A toy robot charges through its chest. This piece closes the chest opening, carries the two charging contacts and is the toy's one patch of orange.

Heights are from the floor, depths from the inside of the 1.5 mm chest wall. The opening is two overlapping rectangles with cut corners: 12.24 × 8.34 mm at height 16.1, and 8.34 × 9.24 at 10.9. Behind the wall, ribs stand at ±6.5 mm (height 15.4 to 19) and ±6.3 (8.8 to 10.8), ready to be melted over an edge 1.1 mm thick. A battery pouch, 10 mm wide and centred, its upright edges rounded to 1 mm, begins 1.7 mm behind the wall and may swell by 0.5.

The contacts sit at heights 16.65 and 9.5. Each is 4.1 × 3.1 mm, with a tab on either side, 1.9 wide and 0.2 thick, outer faces 4.9 apart. The tabs pass through 1.1 mm of material and fold 0.55 outward. Each contact has a 0.4 mm lead, which must get out sideways. Charger fingers press with 1 N each. Yearly number: 300,000.

Orange ABS, injection moulded, needs no paint. The plate goes in from behind: two bevelled pads fill the opening with 0.12 mm all round, and a flange rests on the inside of the wall. The flange is 1.1 mm thick to suit the ribs, which leaves the battery 0.6 mm to swell. It is stepped, 6.4 and 6.2 mm from the centre, so each pair of ribs has 0.1 mm of clearance.

The pads stand 1.4 and 0.9 mm proud of the chest. Solid, they would be up to 4 mm thick, and would sink; the tabs would not reach through either. Pockets from behind bring both down to a skin of 1.1 mm under the contacts. With corners cut like the pad's and a lower edge 0.4 mm higher, the upper pocket would leave its pad's four corners solid, 2.4 to 2.7 mm across and nearly 4 mm deep, and they might sink where it shows. So this pocket's corners are all but square, and its lower edge lies at height 13.6; the pad's corners are about 1.8 mm thick, like its sides.

Slots of 1 × 2.1 mm take the tabs. A channel across the back, 1.3 mm high, lets both leads out beside the battery without pinching: it ends 5.1 mm from the centre, where the pouch's rounded edge leaves them 0.9 mm, and still 0.55 mm once the pouch has swollen. The parting line runs at the flange, out of sight.

The model, in CadQuery:

```python
"""Chest plate."""

import math
import cadquery as cq

WALL = 1.5
DRAFT = 1
FAR = 50
PLATE_UPPER = (12, 8.1, 16.1)  # width, height, middle
PLATE_LOWER = (8.1, 9, 10.9)
PLATE_CORNER = 1.05
PLATE_RISE = (1.4, 0.9)
PLATE_BEVEL = (1.4, 0.85)
PLATE_LAND, PLATE_TOP_CORNER, PLATE_R = 0.15, 1.15, 1  # the bevel begins this far before the chest
PLATE_BLEND_R = 0.6  # between the two pads
PLATE_SKIN, FLANGE_T = 1.1, 1.1
PLATE_POCKET = ((8.4, 5, 16.1, 0.1), (6.2, 7.4, 11.3, PLATE_CORNER))  # the last is the corner; the upper is all but square, lest the pad sink there
LEAD_WAY, LEAD_WAY_Z = (10.2, 1.3), 15.8  # channel across the plate's back for the contacts' leads
FLANGE_X = (6.4, 6.2)  # the flange lies behind the shell; its upper and lower half
FLANGE_HALF = [(3.9, 6.35), (FLANGE_X[1], 8.6), (FLANGE_X[1], 11.4), (FLANGE_X[0], 12.2), (FLANGE_X[0], 19.3), (5.6, 20.1)]
CONTACT_Z = (16.65, 9.5)
CONTACT_SIZE = (4.1, 3.1)
CONTACT_T, CONTACT_BEND_R = 0.2, 0.2
TAB_SLOT, TAB_GAP = (1, 2.1), 0.2  # the slot shows beside the tab
TAB_X = CONTACT_SIZE[0] / 2 + CONTACT_BEND_R + CONTACT_T  # outer face of a tab


def symmetric(half):
    return [*half, *[(-x, y) for x, y in reversed(half)]]


def cut_corners(width, height, middle, corner, inset=0.0):
    x, low, high = width / 2 - inset, middle - height / 2 + inset, middle + height / 2 - inset
    corner -= (2 - math.sqrt(2)) * inset  # the slanting sides move in by the inset too
    return symmetric([(x - corner, low), (x, low + corner), (x, high - corner), (x - corner, high)])


def pair(x, z):
    return [(x, z), (-x, z)]


def plate_pad(pad, rise, bevel):
    """One raised pad of the chest plate; z = 0 is the inside of the front shell."""
    foot, top = cut_corners(*pad, PLATE_CORNER), cut_corners(*pad, PLATE_TOP_CORNER, bevel)
    bevelled = (
        cq.Workplane("XY", origin=(0, 0, WALL + PLATE_LAND))
        .polyline(foot).close()
        .workplane(offset=rise - PLATE_LAND)
        .polyline(top).close()
        .loft()
    )
    form = cq.Workplane("XY").polyline(foot).close().extrude(WALL + PLATE_LAND).union(bevelled)
    return form.faces(">Z").edges().fillet(PLATE_R)


def make_chest_plate():
    """x runs across from the chest's middle, y is the height from the floor; z = 0 is the inside of the chest wall, and +z looks out."""
    upper, lower = [plate_pad(*sizes) for sizes in zip((PLATE_UPPER, PLATE_LOWER), PLATE_RISE, PLATE_BEVEL)]
    # the seam where the lower pad runs into the upper one's bevel
    seam = cq.selectors.BoxSelector((-4.1, 12.1, WALL + PLATE_LAND + 0.01), (4.1, 13, 2.5))
    plate = upper.union(lower).edges(seam).fillet(PLATE_BLEND_R)
    plate = plate.union(cq.Workplane("XY").polyline(symmetric(FLANGE_HALF)).close().extrude(-FLANGE_T))
    for pocket, rise, z in zip(PLATE_POCKET, PLATE_RISE, CONTACT_Z):
        plate = plate.cut(
            cq.Workplane("XY", origin=(0, 0, -FLANGE_T))
            .polyline(cut_corners(*pocket)).close()
            .extrude(FLANGE_T + WALL + rise - PLATE_SKIN, taper=DRAFT)
        )
        plate = plate.cut(
            cq.Workplane("XY")
            .pushPoints(pair(TAB_X + TAB_GAP - TAB_SLOT[0] / 2, z))
            .rect(*TAB_SLOT)
            .extrude(FAR)
        )
    # channel for the leads
    return plate.cut(cq.Workplane("XY").center(0, LEAD_WAY_Z).rect(*LEAD_WAY).extrude(-FLANGE_T))


result = make_chest_plate()
```
